Two blades cut pepper stalks like scissors, and this part is their pivot. Heights are from the back of the fixed blade.

- Fixed blade: hardened stainless, from 0 to 2.4 mm, with a 20 mm bore.
- Moving blade: lies on it, from 2.4 to 4.8 mm, with four 3.4 mm holes on a 13.5 mm circle. It turns with the pivot, and button screws M3 × 6 enter from its front.
- A wave spring washer, 20.3 × 25 mm, lies behind the fixed blade. At 1.5 mm high it gives the 100 N that must keep the edges together.
- Motion: 32° and back for each cut.
- Load: about 1.4 kN sideways when the cutter jams in mid-stroke.
- The blades come apart for sharpening.
- Sap and water, close to food; 400 a year.

Scissors cut only while their edges touch, so the pivot has to pull as well as guide. It is a flanged bush. The journal turns in the fixed blade, the moving blade is screwed to its front, and the spring washer pushes its flange backward, which draws the blades together. As the edges wear, the spring follows.

The flange is 25 mm across, as wide as the washer, and 2 mm thick. It begins 1.5 mm behind the blade, the height at which the washer gives its 100 N.

The journal is 19.95 mm. In a jam it bears 1,400 / (20 × 2.1) = 33 MPa, which phosphor bronze stands against hardened steel.

The four M3 threads go right through. A 7 mm bore puts their circle midway in the bronze, with about 1.7 mm of metal inside and outside each thread. The screws reach 3.6 mm into it. Four screws out, and the blades come apart. The bush is turned, then drilled and tapped.

The part in build123d (millimetres):

```python
"""Shear pivot. It turns in the fixed blade and carries the moving one; a wave washer under its flange draws the two together."""

from build123d import *

EDGE = 0.3
WASHER_GAP = 1.5
BLADE_T = 2.4
PIVOT_D, PIVOT_PLAY, PIVOT_BORE, PIVOT_FLANGE_D, PIVOT_FLANGE_T, PIVOT_PCD = 20, 0.05, 7, 25, 2, 13.5
PIVOT_M = 3
DOWN = (Align.CENTER, Align.CENTER, Align.MAX)
FLIP = Rot(180, 0, 0)


def circle_of(pcd, count, z, first=0, facing=1):
    """Places on a pitch circle, their z pointing out of the face that they lie on."""
    return [Rot(0, 0, first + 360 * k / count) * Pos(pcd / 2, 0, z) * (Location() if facing > 0 else FLIP) for k in range(count)]


def bore(d, depth):
    Cylinder(d / 2, depth, align=DOWN, mode=Mode.SUBTRACT)


def half_section(corners):
    """The face of a round piece from corners (diameter, z); a third figure chamfers that corner, or rounds it if negative."""
    with BuildSketch() as section:
        Polygon(*[(c[0] / 2, c[1]) for c in corners], align=None)
        for d, z, size in (c for c in corners if len(c) > 2):
            corner = section.vertices().sort_by_distance((d / 2, z, 0))[0]
            if size > 0:
                chamfer(corner, size)
            else:
                fillet(corner, -size)
    return Plane.XZ * section.sketch.face()


def turned(corners, mode=Mode.ADD):
    revolve(half_section(corners), Axis.Z, mode=mode)


def pivot_screws(z):
    return circle_of(PIVOT_PCD, 4, z)


PIVOT_Z0 = -WASHER_GAP - PIVOT_FLANGE_T


def shear_pivot_section():
    journal = PIVOT_D - PIVOT_PLAY
    return [(PIVOT_BORE, PIVOT_Z0, EDGE), (PIVOT_FLANGE_D, PIVOT_Z0, EDGE), (PIVOT_FLANGE_D, -WASHER_GAP), (journal, -WASHER_GAP), (journal, BLADE_T, EDGE), (PIVOT_BORE, BLADE_T, EDGE)]


with BuildPart() as piece:
    turned(shear_pivot_section())
    with Locations(*pivot_screws(BLADE_T)):
        bore(PIVOT_M, BLADE_T - PIVOT_Z0)

result = piece.part
```
